This part ties a drive wheel's fixed axle to two vertical guide rods, on which it slides 10 mm up and 9 mm down. Measured from the axle's centre, the 12 mm rods stand 45 mm ahead and behind, each in two linear ball bearings 19 mm in diameter and 28 mm long; a 32 mm spring round each rod is 72 mm long at rest under a deck 130 mm up; and the axle, 16 mm with level flats 14 mm apart over a 40 mm length, is clamped from below by a cap that ends 1.5 mm above centre, whose four M6 screws, at 17 mm fore and aft and 9 mm across, reach 12 mm above it. The wheel can load it with 630 N, 50 mm outside its mid-plane, and 15 N m about the axle, its inner face is 27 mm from that plane, and 600 are needed a year.

The bearings and springs size the block. It is 56 mm high, which puts its top 58 mm above the axle, where the springs need their seat. A width of 36 mm carries the 32 mm springs and leaves 8.5 mm of wall beside each 19 mm bore. The length of 126 mm reaches just past the springs.

The offset wheel load gives 630 × 50 = 31.5 N m. Shared by two bores, with the bearings end to end and their centres 28 mm apart, that would be about 560 N a bearing. The 15 N m about the axle would add about 270 N at right angles, which makes 620 N, and a bearing of this size is rated at only about 510 N static: a fifth too much. So each bore has a boss 25 mm in diameter and 20 mm high on the block's top, inside the spring's 27 mm. The upper bearing is flush with the boss's top and the lower one with the block's underside; centres 48 mm apart bring the load down to about 360 N. The bores must be in line. I ask the designer of the bump stops round the rods to cut them to 42 mm instead of 62 mm, which keeps the travel. I mill the block from aluminium bar and ream the bores.

A groove 16.2 mm wide and 5 mm deep seats the axle's upper flat and stops it turning. The block starts 2 mm above centre, leaving 0.5 mm to the cap, so the screws clamp the axle and not the block. They engage 10 mm in holes 15 mm deep.

The part in CadQuery (millimetres):

```python
"""Wheel block."""

import cadquery as cq

WHEEL_D = 170
AXLE_Z = WHEEL_D / 2
AXLE_FLATS = 14
ROD_X = 45
BLOCK_L, BLOCK_W, BLOCK_Z0, BLOCK_Z1, BLOCK_CORNER_R = 126, 36, 87, 143, 6
CAP_SCREWS = (34, 18)
CAP_THREAD = 15
GROOVE_W = 16.2
BUSH_D = 19
BOSS_D, BOSS_H = 25, 20  # inside the springs, to set the bearings further apart


def make_wheel_block():
    """Its origin is on the axle; the groove takes the axle's flats."""
    z0, z1 = BLOCK_Z0 - AXLE_Z, BLOCK_Z1 - AXLE_Z
    rods = [(-ROD_X, 0), (ROD_X, 0)]
    return (
        cq.Workplane("XY", origin=(0, 0, z0))
        .rect(BLOCK_L, BLOCK_W)
        .extrude(z1 - z0)
        .edges("|Z")
        .fillet(BLOCK_CORNER_R)
        .faces(">Z")
        .workplane(origin=(0, 0, z1))
        .pushPoints(rods)
        .circle(BOSS_D / 2)
        .extrude(BOSS_H)
        .faces(">Z")
        .workplane(origin=(0, 0, z1 + BOSS_H))
        .pushPoints(rods)
        .hole(BUSH_D)
        .faces("<Z or >Z")
        .edges("%CIRCLE")
        .edges(cq.selectors.RadiusNthSelector(1))  # the bores' rims
        .chamfer(0.5)
        .faces("<Z")
        .workplane(origin=(0, 0, z0))
        .rarray(*CAP_SCREWS, 2, 2)
        .hole(6, CAP_THREAD)
        .cut(cq.Workplane("XY").box(GROOVE_W, BLOCK_W, AXLE_FLATS))
    )


result = make_wheel_block()
```
